Behind a hatch in the right side wall of a wafer grinder lie the drain and a water separator, and one person must be able to take its panel off by hand. The hatch is 616 mm wide and 465 mm high; from its centre, two flush latches with bodies of 35 x 92 mm sit 247 mm to either side and 162.5 mm up, and two pot magnets of 95 N each sit 150 mm to either side and 210.5 mm down, their faces 2 mm behind the wall's outer face. A 3 mm foam seal, 10 mm wide, runs round the hatch on a stop 22 mm behind that face. A 60 mm drain pipe with a 63 mm hose bead comes through 247 mm toward the rear and 158.5 mm down. The panel goes in top first, then swings home flush with the wall; 40 are made a year.

The magnets decide the material: they must grip the panel itself, so it is steel, DC01, 2 mm thick. Flush with the wall, its back then lies right on their faces. It is laser-cut, folded to a tray and powder-coated. The laser leaves its cut edges sharp, and hands hold it by the rims as it is lifted off: the edges of the rims, also at their ends in the corners, and of the drain hole are broken by 0.3 mm before the coat.

The four edges are folded back 20 mm. Their rims stop 2 mm short of the stop and squeeze the 3 mm foam by a third. The folds also stiffen a sheet of 613 x 461 mm that is held at only four places. At 0.62 dm³ of steel it weighs 4.9 kg, which one person can lift off.

The gaps are 1.5 mm at the sides and 0.5 mm below, but 3.5 mm above, because the upper edge rises as the panel is tipped in.

The drain hole is 67 mm wide. That clears the pipe by 3.5 mm and its bead by 2 mm, so the panel can be drawn off over it once the hose is off; a hose on this pipe, with its clip, is too thick for the hole. The latch openings, 35.4 x 92.4 mm, give the bodies 0.2 mm all round.

The model, in build123d:

```python
"""Service panel. Its origin is the middle of its outer face, 1.5 mm below the hatch's centre; x points to the machine's front, y up and z into the machine."""

from build123d import *

UP = (0, 0, 1)
RIGHT = (1, 0, 0)
CUT = Mode.SUBTRACT


def pm(half, about=0):
    return about - half, about + half


def grid(xs, ys, zs):
    """Every point with one of these x, y and z; each is a number or several."""
    xs, ys, zs = (v if isinstance(v, (tuple, list)) else (v,) for v in (xs, ys, zs))
    return [(x, y, z) for x in xs for y in ys for z in zs]


DEPTH = 1480
SEAM = DEPTH / 2
SHEET, BEND = 2, 2
EDGE_BREAK = 0.3  # on cut edges that a hand meets; they are broken before the coat
PANEL_W, PANEL_H, PANEL_DEEP, PANEL_Z = 613, 461, 20, 361
LATCHES = grid(pm(247), 158, 0)
DRAIN_Y = 617
DRAIN_Z = 204
DRAIN_D = 60


def facing(point, way, x=None):
    """A place with its z along way; on an upright wall its y points up."""
    return Location(Plane(point, x_dir=x or (RIGHT if way[2] else Vector(UP).cross(Vector(way))), z_dir=way))


def block(xs, ys, zs, mode=Mode.ADD):
    with Locations(tuple(sum(v) / 2 for v in (xs, ys, zs))):
        Box(*(abs(v[1] - v[0]) for v in (xs, ys, zs)), mode=mode)


def rounds(points, way, d, length, mode=Mode.ADD):
    with Locations(*[facing(p, way) for p in points]):
        Cylinder(d / 2, length, align=(Align.CENTER, Align.CENTER, Align.MIN), mode=mode)


def prism(points, way, outline, length, mode=Mode.ADD):
    """An outline, standing on each point and drawn out along way."""
    with BuildPart() as body:
        extrude(outline, amount=length, dir=UP)
    with Locations(*[facing(p, way) for p in points]):
        add(body.part, mode=mode)


def pad(points, way, w, h, length, r=0, mode=Mode.ADD):
    with BuildSketch() as outline:
        RectangleRounded(w, h, r) if r else Rectangle(w, h)
    prism(points, way, outline.sketch, length, mode)


def opening(points, way, w, h, depth=SHEET, r=0):
    pad(points, way, w, h, depth, r, CUT)


def folded(plane, corners, start, end, t=SHEET, r=BEND):
    """A strip bent along the corners of one of its faces; the metal lies to the left of that line."""
    face = [Vector(p) for p in corners]
    ways = [(b - a).normalized() for a, b in zip(face, face[1:])]
    lefts = [Vector(-w.Y, w.X) for w in ways]
    back = [p + (a + b) * (t / (1 + a.dot(b))) for p, a, b in zip(face, lefts[:1] + lefts, lefts + lefts[-1:])]
    with BuildPart() as strip:
        with BuildSketch(plane.offset(start)) as section:
            Polygon(*face, *back[::-1], align=None)
            for k in range(1, len(face) - 1):
                outer, inner = (face[k], back[k]) if ways[k - 1].cross(ways[k]).Z > 0 else (back[k], face[k])
                fillet(section.vertices().sort_by_distance(inner)[0], r)
                fillet(section.vertices().sort_by_distance(outer)[0], r + t)
        extrude(amount=end - start, dir=plane.z_dir)
    add(strip.part)


def tray(w, h, flanges, closed=True):
    """A sheet on z = 0 with its edges at +x, +y, -x, -y folded up so high; closed corners keep a gap of 0.5."""
    zone = SHEET + BEND
    inset = [zone if high else 0 for high in flanges]
    block((inset[2] - w / 2, w / 2 - inset[0]), (inset[3] - h / 2, h / 2 - inset[1]), (0, SHEET))
    for k, high in enumerate(flanges):
        if high:
            out, half = (h / 2, w / 2) if k % 2 else (w / 2, h / 2)
            before, after = inset[k - 1], inset[(k + 1) % 4]
            short = (SHEET + 0.5) * (k % 2) if closed else zone
            with Locations(Rot(0, 0, 90 * k)):
                folded(Plane.XZ, [(out - zone - 1, 0), (out, 0), (out, zone + 1)], after - half, half - before)
                block((out - SHEET, out), (min(short, before) - half, half - min(short, after)), (zone, high))


def drill(points, way, d, depth):
    rounds(points, way, d, depth, CUT)


def make_side_panel():
    with BuildPart() as panel:
        tray(PANEL_W, PANEL_H, [PANEL_DEEP] * 4)
        opening([(x, y + 6, 0) for x, y, _ in LATCHES], UP, 35.4, 92.4)
    return panel.part


with BuildPart() as panel:
    add(make_side_panel())
    drill([(SEAM / 2 - DRAIN_Y, DRAIN_Z - PANEL_Z, 0)], UP, DRAIN_D + 7, SHEET)
    # The drain hole is the only closed edge; the rims and their ends are all that lies in the deeper half
    chamfer(panel.edges().filter_by(lambda edge: edge.is_closed or edge.center().Z > PANEL_DEEP / 2), EDGE_BREAK)

result = panel.part
```
